The body of an optical encoder holds spindle bearings, light source and sensor board in line. Datum: the face of the spring plate that carries it, z rearward.
- Bearings: two of 12 x 21 x 5 with a 0.2 shim between them. Their outer rings are bonded in while a 15 N weight rests on the rear one.
- Glass disc on the spindle: 35 across, z = 13.5 to 14.5.
- Board: 48 across, front face at z = 16, M2 screws at radius 21 and 60, 170 and 305 degrees.
- Light path at radius 14.5, 270 degrees: lamp 3 across with a 3.8 flange, and a lens 4 across with a 1 mm edge. The emitter lies 6 in front of the lens.
- Spring plate: M2 screws at radius 15.2 and 90, 210 and 330 degrees. Its two arms run out to 25.5 from the axis and must flex freely.
- Up to 114 °C. 10,000 a year.

Accuracy lies in the bearing bore and the faces square to it, all round the axis, so the body is turned from 6061-T6 bar, then drilled and tapped.

The bearing bore is 21.02, which leaves a film for the bond. It ends in front in a lip 1 thick, bored 18.5, on which the front outer ring rests while the weight sets the preload. Behind the bearings the bore opens to 37, so the disc has 1 mm all round. The 5.5 mm wall there takes the board's M2 threads.

The light path is one stepped hole. The lamp's flange seats 4 mm in from the front and the lens lies in a pocket 1 deep behind, so drilled depths set the focus. About 2 mm of wall remains between this hole and the bearing bore.

In front a boss 38 across stands 1.5 proud. The spring is screwed to it, and its arms are free from radius 19 outward; on a flat face they would lie against the body out to 24.

The model, in build123d:

```python
"""Encoder body. Z runs rearward as in the brief, but the face of the spring plate lies at z = 142 here, not at 0."""

from math import cos, radians, sin
from build123d import *

CAST_R = 1
LEAD_IN = 0.4
B6801 = (12, 21, 5, 14.9)
SEAT_PLAY = 0.02
ENCODER_D, ENCODER_Z0, ENCODER_Z1 = 48, 142, 158
ENCODER_BOSS_D, ENCODER_BOSS_H = 38, 1.5
ENCODER_LIP_D, ENCODER_LIP, ENCODER_ROOM_D = 18.5, 1, 37
SHIM_T = 0.2
ENCODER_FLOOR_Z = ENCODER_Z0 + ENCODER_LIP + 2 * B6801[2] + SHIM_T
LAMP_R, LAMP_Z, LAMP_HOLE_D, LAMP_SEAT_D = 14.5, 146, 3.1, 4  # lamp, lens, tracks and sensor lie on the optical radius of the iC-PT33 series
LENS_EDGE_T = 1
LENS_SEAT_D = 4.05
LENS_Z, BEAM_D, BEAM_Z = ENCODER_FLOOR_Z - LENS_EDGE_T, 3.6, 148.5
BOARD_SCREW_R = 21
BOARD_SCREW_ANGLES = (60, 170, 305)
SPRING_SCREW_R, SPRING_SCREW_ANGLES = 15.2, (90, 210, 330)
M2_THREAD = 5.5


def polar(r, angle):
    return r * cos(radians(angle)), r * sin(radians(angle))


BOARD_SCREWS = [polar(BOARD_SCREW_R, a) for a in BOARD_SCREW_ANGLES]
SPRING_SCREWS = [polar(SPRING_SCREW_R, a) for a in SPRING_SCREW_ANGLES]


def rearward(z):
    return Plane.XY.offset(z)


def forward(z):
    return Plane((0, 0, z), x_dir=(-1, 0, 0), z_dir=(0, 0, -1))


def profile(points, rounded=(), radius=CAST_R):
    """Half a section about the shaft, from (radius, z) points; those whose numbers are listed get the radius."""
    with BuildSketch(Plane.XZ) as sketch:
        with BuildLine():
            Polyline(*points, close=True)
        make_face()
        if rounded:
            fillet([sketch.vertices().sort_by_distance((*points[k], 0))[0] for k in rounded], radius)
    return sketch.sketch


ENCODER_BORE = [(ENCODER_ROOM_D / 2, ENCODER_Z1), (ENCODER_ROOM_D / 2, ENCODER_FLOOR_Z), (B6801[1] / 2 + LEAD_IN, ENCODER_FLOOR_Z), ((B6801[1] + SEAT_PLAY) / 2, ENCODER_FLOOR_Z - LEAD_IN),
                ((B6801[1] + SEAT_PLAY) / 2, ENCODER_Z0 + ENCODER_LIP), (ENCODER_LIP_D / 2, ENCODER_Z0 + ENCODER_LIP), (ENCODER_LIP_D / 2, ENCODER_Z0)]
ENCODER_FRONT = [(ENCODER_BOSS_D / 2, ENCODER_Z0), (ENCODER_BOSS_D / 2, ENCODER_Z0 + ENCODER_BOSS_H), (ENCODER_D / 2 - LEAD_IN, ENCODER_Z0 + ENCODER_BOSS_H), (ENCODER_D / 2, ENCODER_Z0 + ENCODER_BOSS_H + LEAD_IN)]

with BuildPart() as body:
    revolve(profile([*ENCODER_BORE, *ENCODER_FRONT, (ENCODER_D / 2, ENCODER_Z1)]), Axis.Z)
    with Locations(rearward(ENCODER_Z1)), Locations(*BOARD_SCREWS):
        Hole(2 / 2, M2_THREAD)
    with Locations(forward(ENCODER_Z0)):
        with Locations(*SPRING_SCREWS):
            Hole(2 / 2, M2_THREAD)
        with Locations((0, -LAMP_R)):
            CounterBoreHole(LAMP_HOLE_D / 2, LAMP_SEAT_D / 2, LAMP_Z - ENCODER_Z0)
    with Locations(rearward(ENCODER_FLOOR_Z)), Locations((0, -LAMP_R)):
        CounterBoreHole(BEAM_D / 2, LENS_SEAT_D / 2, ENCODER_FLOOR_Z - LENS_Z, ENCODER_FLOOR_Z - BEAM_Z)

result = body.part
```
